This removable cover closes the larger front opening of a machine's electrics bay. Service staff take it off by hand.

Datum: middle of the opening, seen from the front, x right, y up.

- Opening 559 × 610 mm between square frame tubes.
- Six tapped M6 tabs at x = ±264.5 and y = −249, 21 and 243. Each is 30 mm wide, starts at the opening's side edge, and lies 4 mm behind the frame's front.
- The bay's floor ends 19 mm behind the frame's front, level with the opening's lower edge.
- A safety switch's plunger bears on the inside at (64.5, −287).
- Mains gear stands behind the cover. An earth lead from the bay's floor ends in an M6 ring terminal on the cover's inside, at (−95.5, −210).
- The cover must not stand out beyond the frame, except for screw heads.
- Painted to match the machine; indoor air.
- 24 a year.

What matters here is a flat, light cover that drops into its opening without fitting work. I make it of 1.5 mm DC01 steel, laser cut, folded and powder coated. On tabs 4 mm deep its face lies 2.5 mm behind the frame.

The panel is 555 × 606 mm, which leaves 2 mm all round. The 7.5 mm holes give an M6 screw 0.75 mm of play each way, so the gap can be evened out before tightening.

Lips 14 mm deep along top and bottom stiffen the long plain sheet. The lower lip ends 2.5 mm short of the floor's edge. The sides have no lips, because they would strike the tabs. The switch's plunger meets plain sheet 16 mm above the lower edge, where the lip keeps the sheet stiff.

Without an earth lead a loose mains wire could make the cover live, so a flanged M6 × 12 weld stud stands on the inside at (−95.5, −210). It is welded on before coating, and its thread and flange are masked, so that the terminal lies on bare metal. Its tip ends 0.5 mm short of the lips' depth. The laser leaves the cut edges sharp, and hands hold the cover by them: but for the screw holes, both edges of each cut are broken by 0.3 mm before coating.

The model, in build123d:

```python
"""Control panel."""

from functools import cache
from build123d import *

FRONT = (0, -1, 0)
BACK = (0, 1, 0)
LEFT = (-1, 0, 0)
RIGHT = (1, 0, 0)
WIDTH = 1000
DEPTH = 900
TUBE = 25
SILL_Z = 90  # height of the levelling feet
FRAME_TOP = 750
SIDE, INSIDE = WIDTH / 2, WIDTH / 2 - TUBE
BAY_BOTTOM, BAY_TOP = SILL_Z + TUBE, FRAME_TOP - TUBE
FRONT_POST_X = -96.5
TAB_L = 30

class Bay:
    """The opening along its wall, its heights, and the heights of the screws."""
    def __init__(self, start, end, bottom, top, rows):
        self.start, self.end, self.bottom, self.top, self.rows = start, end, bottom, top, rows

SHEET, PANEL_GAP, PANEL_INSET, PANEL_LIP = 1.5, 2, 2.5, 14
EDGE_BREAK = 0.3  # at 45 degrees, on cut edges that a hand meets
EARTH_AT = (100, 210)  # along the cabinet's front, and above the ground
EARTH_STUD, EARTH_FLANGE = (6, 12), (11, 1)  # diameter, and height from the sheet
CONTROL_BAY = Bay(FRONT_POST_X + TUBE / 2, INSIDE, BAY_BOTTOM, BAY_TOP, (171, 441, 663))
VENT_L = 50
VENT_W = 5
VENT_PITCH = (62, 14)
VENT_FOOT = 45  # of the lowest row above the panel's edge
CUT = Mode.SUBTRACT


def within(frames, places):
    return [frame * place for frame in frames for place in places]


def prism(corners, start, end, mode=Mode.ADD, plane=Plane.XY):
    """An extruded outline; a third number rounds that corner."""
    with BuildSketch(plane.offset(start)) as outline:
        Polygon(*[c[:2] for c in corners], align=None)
        for u, v, r in [c for c in corners if len(c) == 3]:
            fillet(outline.vertices().sort_by_distance((u, v, 0))[0], r)
    extrude(outline.sketch, end - start, dir=plane.z_dir, mode=mode)


def boss(d, z0, z1, at=((0, 0),), mode=Mode.ADD):
    """Round bosses from z0 to z1, at points of the XY plane or along the z of places."""
    with Locations(*[(p if isinstance(p, Location) else Pos(*p)) * Pos(0, 0, (z0 + z1) / 2) for p in at]):
        Cylinder(d / 2, z1 - z0, mode=mode)


def bore(d, z0, z1, at=((0, 0),)):
    boss(d, z0, z1, at, CUT)


def folded(line, t, start, end, plane=Plane.XY, r=None):
    """Folded sheet: line is one face, the metal lies to its left, r is the inside bend radius."""
    r = r or t
    ways = [(Vector(b) - Vector(a)).normalized() for a, b in zip(line, line[1:])]
    near, far = [], []
    for corner, a, b in zip(line, ways[:1] + ways, ways + ways[-1:]):
        across = Vector(corner) + Vector(-a.Y - b.Y, a.X + b.X) * (t / (1 + a.dot(b)))
        radii = () if a is b else (r + t, r) if a.cross(b).Z > 0 else (r, r + t)
        near.append((*corner, *radii[:1]))
        far.append((across.X, across.Y, *radii[1:]))
    prism(near + far[::-1], start, end, plane=plane)


def cut_edges(sheet, t):
    """Both edges of each cut through a sheet so thick, but for its round holes."""
    def through(edge):
        return abs(edge.length - t) < 1e-6
    cuts = [face for face in sheet.faces() if any(through(edge) for edge in face.edges())]
    return ShapeList(edge for face in cuts for edge in face.edges() if not edge.is_closed and not through(edge))


def slots(length, width, places, z0, z1, plane=Plane.XY):
    with BuildSketch(plane.offset(z0)) as pattern:
        with Locations(*places):
            SlotOverall(length, width)
    extrude(pattern.sketch, z1 - z0, mode=CUT)


def wall(way, along, z, inset=PANEL_INSET):
    """A place on a side of the cabinet: y up, z outward."""
    origin = {FRONT: (along, inset, z), BACK: (along, DEPTH - inset, z), LEFT: (inset - SIDE, along, z), RIGHT: (SIDE - inset, along, z)}[way]
    return Plane(origin=origin, x_dir=(-way[1], way[0], 0), z_dir=way).location


def panel_place(bay, way):
    return wall(way, (bay.start + bay.end) / 2, (bay.bottom + bay.top) / 2)


def panel_screw_places(bay, way):
    return [wall(way, along, z) for along in (bay.start + TAB_L / 2, bay.end - TAB_L / 2) for z in bay.rows]


def on_panel(bay, way, places):
    return within([panel_place(bay, way).inverse()], places)


def panel_sheet(bay, vents=None):
    """An inset panel with a lip at top and bottom; vents: columns and rows of air slots near its foot."""
    w, h = (bay.end - bay.start) / 2 - PANEL_GAP, (bay.top - bay.bottom) / 2 - PANEL_GAP
    folded([(h, -PANEL_LIP), (h, 0), (-h, 0), (-h, -PANEL_LIP)], SHEET, -w, w, Plane.YZ)
    bore(7.5, -SHEET, 0, on_panel(bay, FRONT, panel_screw_places(bay, FRONT)))
    if vents:
        slots(VENT_L, VENT_W, [((i - (vents[0] - 1) / 2) * VENT_PITCH[0], VENT_FOOT - h + j * VENT_PITCH[1]) for i in range(vents[0]) for j in range(vents[1])], -SHEET, 0)


@cache
def make_panel(bay):
    with BuildPart() as panel:
        panel_sheet(bay)
        chamfer(cut_edges(panel, SHEET), EDGE_BREAK)
        for d, high in (EARTH_FLANGE, EARTH_STUD):  # welded on before coating, and masked
            boss(d, -SHEET - high, -SHEET, on_panel(bay, FRONT, [wall(FRONT, *EARTH_AT)]))
    return panel.part


result = make_panel(CONTROL_BAY)
```
